Needed: 114,000 sheets a year, stacked into cores about 20 mm high, for a three-phase motor whose magnets turn round the outside.

Measured from the motor's axis:

- The core is glued on a Ø11.96 tube with a flat 5.78 mm from the axis, which sets its angle.
- The magnets' bore is Ø28.8. Coats and cooling water need 0.6 mm a side between magnets and core.
- Twelve equal teeth each take ten turns of 0.6 mm wire: seven in a first layer at 0.64 mm pitch and three over them. Wire must enter from outside.
- An insulating coat of 0.15 mm covers the slots.
- Each tooth carries 0.07 mWb, alternating at 812 Hz on 24 V and at up to 1,705 Hz on twelve full lithium cells.
- Torque on the whole core is 0.49 N m at most. Resin seals it from salt water.

Flux reversing at up to 1,705 Hz calls for thin, insulated sheet, so this is 0.35 mm M270-35A with a phosphate film. At that frequency the 42 g core loses roughly 20 W, which the cooling water carries off. The yearly number pays for a progressive die.

Tooth width follows from the flux: 0.07 mWb through 2.4 × 20 mm is 1.5 T. The yoke carries half of that through 1.5 mm, at about 1.2 T. The outside is Ø27.5, which leaves 0.65 mm to the magnets.

Between yoke and tooth tips the slot is 5.4 mm deep, and seven wires at 0.64 mm pitch take 4.5 mm of it. The 1.6 mm opening is still 1.3 mm wide once coated, so the 0.6 mm wire passes, while the tips spread to gather the magnets' flux. Slot corners have a 0.3 mm radius, which spares the punch and helps the coat to cover.

The Ø12 bore leaves 0.02 mm a side for glue, and its flat lines up every sheet.

The part in build123d (millimetres):

```python
"""Lamination."""

from math import cos, radians, sin
from build123d import *

TUBE_D = 12
TUBE_FLAT = 0.2  # clocks the core
SLOTS = 12
SHEET_T = 0.35
CORE_D = 27.5
YOKE_D = 15
TOOTH_W = 2.4
TIP_T = 0.85
SLOT_OPENING = 1.6
SLOT_R = 0.3
SLOT_PITCH = 360 / SLOTS


def polar(r, angle, z=0):
    return Vector(r * cos(radians(angle)), r * sin(radians(angle)), z)


def slot_outline(coat=0):
    """The slot between the tooth on +x and the next one, narrowed by a coat; its opening runs out past the rim."""
    wall, reach = TOOTH_W / 2 + coat, CORE_D / 2 + SHEET_T
    with BuildSketch() as slot:
        Polygon((0, 0), polar(CORE_D, 0), polar(CORE_D, SLOT_PITCH), align=None)
        Circle(CORE_D / 2 - TIP_T - coat, mode=Mode.INTERSECT)
        Circle(YOKE_D / 2 + coat, mode=Mode.SUBTRACT)
        for angle in (0, SLOT_PITCH):
            Rectangle(2 * CORE_D, 2 * wall, rotation=angle, mode=Mode.SUBTRACT)
        fillet(slot.vertices(), SLOT_R - coat)
        with Locations(polar(reach, SLOT_PITCH / 2)):
            Rectangle(reach - CORE_D / 2 + 2 * TIP_T, SLOT_OPENING - 2 * coat, rotation=SLOT_PITCH / 2, align=(Align.MAX, Align.CENTER))
    return slot.sketch


def toothed_outline(coat=0, tip_coat=0):
    slot = slot_outline(coat)
    with BuildSketch() as teeth:
        Circle(CORE_D / 2 + tip_coat)
        with PolarLocations(0, SLOTS):
            add(slot, mode=Mode.SUBTRACT)
    return teeth.sketch


def core_bore_outline():
    with BuildSketch() as bore:
        Circle(TUBE_D / 2)
        with Locations((TUBE_D / 2 - TUBE_FLAT, 0)):
            Rectangle(TUBE_D, TUBE_D, align=(Align.MIN, Align.CENTER), mode=Mode.SUBTRACT)
    return bore.sketch


with BuildPart() as lamination:
    extrude(toothed_outline(), SHEET_T)
    extrude(core_bore_outline(), SHEET_T, mode=Mode.SUBTRACT)

result = lamination.part
```
